This conductor takes 4000 A from one phase's cables to its fixed contact, in a 40 °C room: 450 a year.

Datum: pole's middle, height of the middle of the contact's tips, front face of the insulating bar behind the contact (mm).

- The conductor is clamped between contact and insulating bar. The contact covers 190 wide, 42 down to 18 up, with M10 screws from the front at ±14 and ±70, 27 down. M10 bolts from behind come at ±19 and ±57, height 0. The insulating bar's top is 18 up.
- A brace supports it from below, 56 up: M10 at 406 back. An M8 fuse holder stands on top, 50 right of that.
- Two 92 wide cable lugs lie on top, centred ±48, 660 back: four 14.3 holes each at 44.45.
- A tie rail with a 196 wide notch holds it down, 537 back.

A short circuit pushes it up with 33 kN at most, shared by these supports.

Current and lugs set the section. Two 92 mm lugs side by side need 188 mm, so I use 190 × 16 mm copper bar, which also enters the rail's notch with 3 mm a side. It carries 4000 / 3040 = 1.32 A/mm². Where the brace and fuse threads cut it, 172 × 16 mm is left, at 1.45 A/mm².

The bar is bent once, the easy way, on a 24 mm inside radius. A 114 mm leg backs the whole contact, and a level run goes to the lugs. The bend starts 32 mm up, 14 mm clear of the insulating bar, so the leg lies flat on it.

The contact's screws thread straight into the 16 mm copper. No plastic lies in that grip to creep and loosen a current joint. The bolts from behind have threads of their own.

All holes are made in a jig after bending, since contact and lug holes must agree across the bend.

CAD program (build123d, mm):

```python
"""Source bar. The origin is on the leg's front face, 16 in front of the brief's datum; x runs right, y back and z up.
Constants that end in _Y are measured from the cabinet's front."""

import math
from build123d import *

MOUNT_Y = 600
BLOCK_BOLTS = (-57, -19, 19, 57)
BLOCK_SCREWS = (-70, -14, 14, 70)
BLOCK_SCREW_Z = -27
BUS_W = 190
BUS_T = 16
BUS_R = 24
BUS_END_Y = 1300
SOURCE_RISE = 72
NEMA, NEMA_HOLE, LUG_X, PAD_Y = 44.45, 14.3, (-48, 48), BUS_END_Y - 40
NEMA_4 = [(a * NEMA / 2, b * NEMA / 2) for a in (-1, 1) for b in (-1, 1)]
BRACE_BOLT_Y = 1006
TAP_X = 50
TAP_STUD = (8, 12)
BLOCK_Z = (-42, 18)
CUT = Mode.SUBTRACT


def shifted(points, by):
    return [(a + by[0], b + by[1]) for a, b in points]


def facing_up(edges):
    face = Face(Wire(edges))
    return face if face.normal_at().Z > 0 else -face


def outline(*corners):
    """A polygon; a corner (a, b, r) is rounded."""
    spots, bends = [Vector(*c[:2]) for c in corners], []
    for k, (corner, here) in enumerate(zip(corners, spots)):
        r = corner[2] if len(corner) > 2 else 0
        back, ahead = (spots[k - 1] - here).normalized(), (spots[(k + 1) % len(spots)] - here).normalized()
        half = math.radians(back.get_angle(ahead)) / 2
        reach = r / math.tan(half)
        bends.append((here + back * reach, here + (back + ahead).normalized() * (r / math.sin(half) - r), here + ahead * reach) if r else (here,))
    edges = []
    for last, bend in zip(bends[-1:] + bends, bends):
        if (bend[0] - last[-1]).length > 1e-6:
            edges.append(Edge.make_line(last[-1], bend[0]))
        if len(bend) == 3:
            edges.append(Edge.make_three_point_arc(*bend))
    return facing_up(edges)


def circles(d, centres=((0, 0),)):
    return [Face(Wire.make_circle(d / 2, Plane((a, b, 0)))) for a, b in centres]


def folded(t, *path, r=None):
    """The section of a folded sheet, which lies to the left of the path; the inside radius is r, or t."""
    r, spots = r or t, [Vector(*p) for p in path]
    lefts = [Vector(0, 0, 1).cross(b - a).normalized() for a, b in zip(spots, spots[1:])]
    near, far = [], []
    for here, before, after in zip(spots, lefts[:1] + lefts, lefts + lefts[-1:]):
        there, turn = here + (before + after) * (t / (1 + before.dot(after))), before.cross(after).Z
        radii = (0, 0) if abs(turn) < 1e-6 else (r + t, r) if turn > 0 else (r, r + t)
        near.append((here.X, here.Y, radii[0]))
        far.append((there.X, there.Y, radii[1]))
    return outline(*near, *far[::-1])


def pad(axis, start, end, *faces, mode=Mode.ADD):
    """Extrudes a sketch along an axis; its coordinates are (y, z) for X, (x, z) for Y and (x, y) for Z."""
    plane, way = {"X": (Plane.YZ.offset(start), (1, 0, 0)), "Y": (Plane.XZ.offset(-start), (0, 1, 0)), "Z": (Plane.XY.offset(start), (0, 0, 1))}[axis]
    extrude([plane.location * f for f in faces], amount=end - start, dir=way, mode=mode)


def pocket(axis, start, end, *faces):
    pad(axis, start, end, *faces, mode=CUT)


def holes(axis, start, end, d, centres=((0, 0),)):
    pocket(axis, start, end, *circles(d, centres))


BLOCK_THREADS = [(x, 0) for x in BLOCK_BOLTS] + [(x, BLOCK_SCREW_Z) for x in BLOCK_SCREWS]


def terminal_bar(bottom, top, tap=TAP_X):
    """A bar bent flat: a leg at y = 0 and a run to the rear, with two NEMA four-hole pads."""
    pad("X", -BUS_W / 2, BUS_W / 2, folded(BUS_T, (BUS_END_Y - bottom[0], top), (0, top), (0, bottom[1]), r=BUS_R))
    holes("Z", top - BUS_T, top, NEMA_HOLE, [hole for x in LUG_X for hole in shifted(NEMA_4, (x, PAD_Y - bottom[0]))])
    holes("Z", top - BUS_T, top, 10, [(0, BRACE_BOLT_Y - bottom[0])])
    holes("Z", top - BUS_T, top, TAP_STUD[0], [(tap, BRACE_BOLT_Y - bottom[0])])


with BuildPart() as part:
    terminal_bar((MOUNT_Y - BUS_T, BLOCK_Z[0]), SOURCE_RISE)
    holes("Y", 0, BUS_T, 10, BLOCK_THREADS)

result = part.part
```
